A robot arm's turning axis is driven from below its deck by a motor, a countershaft and two endless toothed belts. One part carries motor and countershaft.

Datum: the turning axis; x to the right, y rearward.
- Four M5 pillars end 30 mm below the deck plate, at (−88, 62), (−88, 112), (92, 38) and (92, 112).
- Countershaft hub at (55, 74), from below: spigot 35.96 mm, three M4 screws on a 22.5 mm radius.
- Motor at (−44.3, 90), from below, 1.2 kg: pilot 38.1 mm, M4 threads on a 47.14 mm square.
- Belts run from motor to countershaft and from countershaft to the turning axis. Each must be slackened for fitting and then tensioned, by about 2 mm each way.
- A fixed housing of 90 mm diameter surrounds the turning axis at this level.
- The drive passes through a frame opening from y −78 to 122.
- Belt pull: about 200 N plus pretension.
- Volume: 80 a year.

All the interfaces lie in one plane, so a flat 6 mm plate of 6061-T6 does it: laser cut, with all holes machined in one set-up. Six millimetres gives the hub's M4 threads 1.5 diameters.

Each belt has its own adjustment. The four pillar holes are slots with 2.5 mm of travel each way, along the line from the turning axis to the countershaft. Sliding the whole plate tensions the second belt. The motor's holes are slots along x with 3 mm each way, close to the line to the countershaft, and its pilot opening is stretched to match. The first belt can be set beforehand on the bench, because moving the plate takes the motor along and leaves the first belt as it was.

The countershaft's bore is 36 mm and fixed, since the spigot locates it.

A slanting edge passes 47.8 mm from the turning axis. That leaves 2.8 mm to the housing, and still about 0.4 mm with the plate slid fully in. The rear edge at y 119.5 moves to 121.5 with the plate slid fully out, and still passes the frame's opening.

The model, in build123d:

```python
"""Motor plate. The origin lies on the turning axis, level with the top of the deck plate, which is 8 mm thick; z is upward."""

import math
from build123d import *

MOTOR_HOLES = 47.14
MOTOR_PILOT = 38.1
TAKE_UP, PLATE_TAKE_UP = 3, 2.5  # how far a motor, and the base's motor plate, slide each way to fit and tension a belt
CLEAR = {3: 3.4, 4: 4.5, 5: 5.5, 6: 6.6}
MOUTH = 0.3
IDLER_AT, BASE_MOTOR_AT = (55, 74), (-44.3, 90)  # suit belts of 430 and 375
MOTOR_PLATE, PILLARS = (-44, -38), ((-88, 62), (-88, 112), (92, 38), (92, 112))
IDLER_BOLTS, IDLER_TURN = (22.5, 3), 57


def polar(radius, angle, centre=(0, 0)):
    return centre[0] + radius * math.cos(math.radians(angle)), centre[1] + radius * math.sin(math.radians(angle))


def bolt_circle(radius, count, first=0, centre=(0, 0)):
    return [polar(radius, first + 360 * k / count, centre) for k in range(count)]


def motor_screws(centre=(0, 0)):
    return bolt_circle(MOTOR_HOLES / math.sqrt(2), 4, 45, centre)


def rounds(points, diameter, z0, z1, mode=Mode.ADD):
    """Cylinders along z in the part that is being built."""
    with Locations(*[(p[0], p[1], (z0 + z1) / 2) for p in points]):
        Cylinder(diameter / 2, abs(z1 - z0), mode=mode)


def holes(points, diameter, z0=-200, z1=200):
    rounds(points, diameter, z0, z1, Mode.SUBTRACT)


def mouths(points, diameter, z, way):
    """Lead-in chamfers on bores that go in from z along `way`."""
    add([Solid.make_cone(diameter / 2 + MOUTH, diameter / 2 - MOUTH, 2 * MOUTH, Plane((p[0], p[1], z), z_dir=(0, 0, way))) for p in points], mode=Mode.SUBTRACT)


def slots(points, reach, angle=0):
    """The two ends of a slot about each point."""
    return [(polar(-reach, angle, at), polar(reach, angle, at)) for at in points]


def outline(points, radius=0, mode=Mode.ADD):
    """A polygon with rounded corners in the sketch that is being built."""
    face = Face(Wire.make_polygon(points))
    face = face if face.normal_at().Z > 0 else Face(Wire.make_polygon(points[::-1]))
    add(face.fillet_2d(radius, face.vertices()) if radius else face, mode=mode)


FITS = ("ream", "bore")


def motor_opening(centre):
    with Locations(centre):
        SlotCenterToCenter(2 * TAKE_UP, MOTOR_PILOT + 0.9, mode=Mode.SUBTRACT)


MOTOR_PLATE_HOLES = [("bore", 36, [IDLER_AT]), ("tap", 4, bolt_circle(*IDLER_BOLTS, IDLER_TURN, IDLER_AT)), ("slot", CLEAR[4], slots(motor_screws(BASE_MOTOR_AT), TAKE_UP)),
                     ("slot", CLEAR[5], slots(PILLARS, PLATE_TAKE_UP, math.degrees(math.atan2(*IDLER_AT[::-1]))))]


def motor_plate_blank():
    with BuildSketch() as blank:
        outline([(-99, 51), (8, 51), (48, 27), (99, 27), (99, 119.5), (-99, 119.5)], 4)
        motor_opening(BASE_MOTOR_AT)
    return blank.sketch


blank = motor_plate_blank()
lane = MOTOR_PLATE
features = MOTOR_PLATE_HOLES
faces = (0, 1)

with BuildPart() as part:
    extrude(Pos(0, 0, lane[0]) * blank, lane[1] - lane[0], dir=(0, 0, 1))
    for kind, diameter, points in features:
        if kind == "slot":
            with BuildSketch(Plane.XY.offset(lane[0])):
                for a, b in points:
                    SlotCenterPoint(((a[0] + b[0]) / 2, (a[1] + b[1]) / 2), b, diameter)
            extrude(amount=lane[1] - lane[0], mode=Mode.SUBTRACT)
        else:
            holes(points, diameter)
        for face in faces if kind in FITS else ():
            mouths(points, diameter, lane[face], 1 - 2 * face)

result = part.part
```
